Every robot we ship needs a permanent label with its type, serial number, mass, supply and load: twelve lines of 2.5 mm lettering, up to 24 characters each. It goes on a flat painted pad on the side of the cast foot. The pad is at least 60 mm wide and 70 mm high, and leans back about 6°.

There are no threads in the pad and none may be added. The label must stay readable for the life of the machine, beside welding spatter, grinding dust and wiping with solvent. It carries no load. People brush past it, so no edge may catch a sleeve. We need 300 a year, each with its own number.

Twelve lines at a 4 mm pitch take 48 mm, and 24 characters of this size take about 38 mm. With margins that gives a plate of 45 × 56 mm, which leaves pad showing all round.

It is 0.9 mm 5052 aluminium, laser cut. A printed film would be cheaper, but spatter burns through it. The sheet is thin enough to sit close to the pad and stiff enough to stay flat while the glue sets. Without threads in the pad it needs no holes.

Corners are rounded to 2 mm and the blank is tumbled, so nothing catches. Anodising then gives a hard surface that stands wiping. The outline is the same for every robot; only the lettering changes.

The part in CadQuery (millimetres):

```python
"""Rating plate."""

import cadquery as cq

RATING_W, RATING_H, RATING_T = 45, 56, 0.91

result = (
    cq.Workplane("XY")
    .box(RATING_W, RATING_H, RATING_T, centered=(True, True, False))
    .edges("|Z")
    .fillet(2)
)
```
